- Supports a backrest cushion between two upright posts.
- The posts are 15 mm thick and 34 mm deep, and their outer faces are 450 mm apart.
- The cushion's cover is sewn to the front of the strap.
- Pull in use: about 320 N when the user leans back hard.
- It must be drawn tight by hand, and let go again to wash the cover.
- Sweat, cleaning sprays and some rain.
- 900 a year.

To be tightened and washed, the support is a soft band that wraps both posts and closes on itself. It is 50 mm wide woven fabric, 1.5 mm thick, cut to about 1.17 m: once round the posts plus a 200 mm overlap.

The overlap lies at the back, away from the cushion, and is shut by touch fastener. It gives 200 x 50 = 10,000 mm² of grip, so a 320 N pull shears it at only 0.032 N/mm². The length of the lap also takes up differences in how tightly each band is drawn.

The two ends lie one over the other with 2 mm between them for the fastener, so each leaves its post slightly askew.

CAD program (build123d, mm):

```python
"""Back strap. Webbing drawn tight round two uprights; its ends lap at the back, where a touch fastener shuts them."""

import math
from dataclasses import dataclass
from build123d import *

def cos(angle):
    return math.cos(math.radians(angle))


def sin(angle):
    return math.sin(math.radians(angle))


@dataclass(frozen=True)
class Frame:
    """Axes set at an origin and turned by an angle; here they lie along the lap, seen along the posts."""

    origin: tuple
    angle: float = 0

    def __call__(self, a, b=0):
        return (self.origin[0] + a * cos(self.angle) - b * sin(self.angle), self.origin[1] + a * sin(self.angle) + b * cos(self.angle))

    def local(self, u, z):
        return Frame((0, 0), -self.angle)(u - self.origin[0], z - self.origin[1])

    def at(self, x):
        return Plane((x, -self.origin[0], self.origin[1]), (0, -cos(self.angle), sin(self.angle)), (-1, 0, 0)).location


CARRIER_T = 15
SEAT_X = 210
BACK_POST_W = 34
STRAP_W = 50
STRAP_T = 1.5


def corners(points, radius=0):
    """The face of an anticlockwise polygon whose corners (x, y) or (x, y, r) are rounded."""
    turns = []
    for before, p, after in zip(points[-1:] + points, points, points[1:] + points[:1]):
        at, r = Vector(*p[:2]), p[2] if len(p) > 2 else radius
        a, b = (Vector(*before[:2]) - at).normalized(), (Vector(*after[:2]) - at).normalized()
        half = a.get_angle(b) / 2
        run = r * cos(half) / sin(half)
        turns.append((at + a * run, at + (a + b).normalized() * (r / sin(half) - r), at + b * run, r))
    edges = []
    for turn, after in zip(turns, turns[1:] + turns[:1]):
        edges += [Edge.make_three_point_arc(*turn[:3])] if turn[3] else []
        edges.append(Edge.make_line(turn[2], after[0]))
    return Face(Wire(edges))


def plate(outline, thickness):
    extrude(Pos(0, 0, -thickness / 2) * outline, thickness, dir=(0, 0, 1))


BACK_STRAP = (2 * (SEAT_X + CARRIER_T), BACK_POST_W, STRAP_W)
STRAP_LAP, TOUCH_T = 200, 2


def lap_angle(size):
    """The ends lie one over the other, so each leaves its upright a little askew."""
    return math.degrees(math.atan((STRAP_T + TOUCH_T) / size[0]))


size = BACK_STRAP

span, depth, width = size
lap = Frame((0, depth / 2 + STRAP_T / 2), lap_angle(size))

def flank(t):
    a, b, r, apart = span / 2 + t, depth / 2 + t, STRAP_T + t, (STRAP_T + TOUCH_T) / 2
    return [lap(STRAP_LAP / 2, t - STRAP_T / 2 + apart), (-a, b, r), (-a, -b, r), (a, -b, r), (a, b, r), lap(-STRAP_LAP / 2, t - STRAP_T / 2 - apart)]

with BuildPart() as band:
    plate(corners(flank(STRAP_T) + flank(0)[::-1]), width)

result = band.part
```
